- Front side of a lockable wooden box, carrying the lock. 200 a year.
- Datum: middle of the bottom edge, outer face; x right, y up.
- End walls: 12 mm thick, 84 mm high, outer faces at x = ±175.
- The lid's rim rests on the top edge at y = 84.
- Floor screws, 2.5 mm, rise 15 mm into the bottom edge at x = ±50 and ±150, 6 mm behind the face.
- Lock: 2.5 mm rivets right through at x = −12.5 and 35.5, y = 15.1 and 56.1.
- Hasp: a knuckle 9.2 mm wide turns on an axis at x = 0, y = 78, 3.3 mm in front of the face. Its heel sweeps a 4.2 mm radius.
- Brass plates wrap both end edges from y = 0 to 70, with 1.5 mm inside radius.
- Decorative nails, 2.5 × 10 mm: x = ±133.5, y = 35; x = ±94, y = 24.
- Load: 100 N upward through the lock.
- Rooms at 40 to 75 % humidity.

The lock's 100 N spreads over four rivets, 25 N each on average, so the corners and the screw edges settle the thickness. At 12 mm, the floor screws run up the middle of the edge.

I use rosewood with the grain lengthwise, sawn, routed and oiled. Each end has a rebate 12 mm wide and 7 mm deep, which takes the end wall and leaves a 5 mm lap in front. Glue holds the joint, and two countersunk screws through each lap pin it. They sit 52 mm apart, where the corner brass hides them.

The heel would cut 4.2 − 3.3 = 0.9 mm into the face. A routed hollow 12.7 mm wide and 1.3 mm deep, open at the top, clears it.

The face's end edges are rounded to 1.5 mm to suit the folded brass. Its top edge has the same radius; the bottom edge stays square on the floor. The holes for lock, nails and floor screws are drilled at the bench, through the fitted parts.

The part in OpenSCAD (millimetres):

```openscad
// Front wall.

$fn = 96;

WIDTH = 350;
WALL_H = 84;
WALL_T = 12;
FLOOR_T = 10;
REBATE = 7;
SCREW_XS = [-150, -50, 50, 150]; // floor screws
CORNER_SCREW_PITCH = 52; // two screws pin each rebate, under the corner plate
ROUND = 1.5; // eased edges of the wood, and the inside of the brass that wraps them
EDGING_T = 0.61;
PLATE_T = 0.91;
CORNER_Z = 46;
CORNER_STUD = 41.5;
FOOT_X = 94;
FOOT_STUD = 34;
STUD = [2.5, 10, 1.8];
FLOOR_SCREW = [2.5, 25, 1.8];
STUD_HOLE = 2.7;
THROUGH_HOLE = 2.6;
HASP_DROP = 6;
HEEL_ROOM_D = 12.7;
HEEL_ROOM_DEEP = 1.3;
LOCK_X = 11.5;
LOCK_Z = 46.5;
NAIL_PITCH = [48, 41];
FLOOR_Z = PLATE_T;
WALL_Z = FLOOR_Z + FLOOR_T;
EPS = 0.01;

// The brass plates wrap the edges: setback of the bend less half of its allowance
WRAP_SHIFT = ROUND - PI / 2 * (ROUND + 0.43 * PLATE_T) / 2;

NAIL_HOLES = [for (x = [1, -1], y = [1, -1])
    [LOCK_X + x * NAIL_PITCH[0] / 2, LOCK_Z - WALL_Z + y * NAIL_PITCH[1] / 2]];
WALL_HOLES = [for (side = [1, -1], up = [1, -1])
    [side * (WIDTH - WALL_T) / 2, CORNER_Z - WALL_Z + up * CORNER_SCREW_PITCH / 2]];
CORNER_STUDS = [for (side = [1, -1])
    [side * (WIDTH / 2 - CORNER_STUD - WRAP_SHIFT), CORNER_Z - WALL_Z]];
FOOT_STUDS = [for (side = [1, -1])
    [side * FOOT_X, FLOOR_Z + FOOT_STUD + WRAP_SHIFT - WALL_Z]];

// section of a board, its two upper corners eased
module eased_section(width) {
    hull() {
        translate([-width / 2, -WALL_T])
            square([width, WALL_T - ROUND]);
        for (side = [1, -1])
            translate([side * (width / 2 - ROUND), -ROUND])
                circle(r = ROUND);
    }
}

// eased at the ends and along the top, square along the bottom edge
module wall() {
    intersection() {
        translate([0, WALL_H, 0])
            rotate([90, 0, 0])
                linear_extrude(height = WALL_H)
                    eased_section(WIDTH);
        rotate([90, 0, 90])
            linear_extrude(height = WIDTH + 2 * EPS, center = true)
                eased_section(2 * WALL_H);
    }
}

// for the end walls
module rebates() {
    for (side = [1, -1])
        translate([side * (WIDTH + EPS - WALL_T) / 2 + side * EPS / 2, WALL_H / 2, -WALL_T + (REBATE - EPS) / 2])
            cube([WALL_T + EPS, WALL_H + 2 * EPS, REBATE + EPS], center = true);
}

// sunk from the face of the wall
module blind_hole(d, depth) {
    translate([0, 0, -depth])
        cylinder(h = depth + EPS, d = d);
}

module countersunk_hole(d, csk_d) {
    blind_hole(d, WALL_T + EPS);
    translate([0, 0, -csk_d / 2])
        cylinder(h = csk_d / 2 + EPS, r1 = 0, r2 = csk_d / 2 + EPS);
}

module heel_room() {
    hull()
        for (y = [-1, 1])
            translate([0, WALL_H + y * HASP_DROP, 0])
                blind_hole(HEEL_ROOM_D, HEEL_ROOM_DEEP);
}

// pilots for the floor screws, up from the bottom edge
module floor_pilots() {
    for (x = SCREW_XS)
        translate([x, -EPS, -WALL_T / 2])
            rotate([-90, 0, 0])
                cylinder(h = FLOOR_SCREW[1] - FLOOR_T + EPS, d = FLOOR_SCREW[2]);
}

difference() {
    wall();
    rebates();

    // corner screws, and room for the heel of the hasp
    for (p = WALL_HOLES)
        translate(p)
            countersunk_hole(STUD_HOLE, 2 * (FLOOR_SCREW[0] + 0.1));
    heel_room();

    // lock nails, and pilots for the studs of the feet and corners
    for (p = NAIL_HOLES)
        translate(p)
            blind_hole(THROUGH_HOLE, WALL_T + EPS);
    for (p = FOOT_STUDS)
        translate(p)
            blind_hole(STUD[2], STUD[1] - PLATE_T);
    for (p = CORNER_STUDS)
        translate(p)
            blind_hole(STUD[2], STUD[1] - PLATE_T - EDGING_T);

    floor_pilots();
}
```
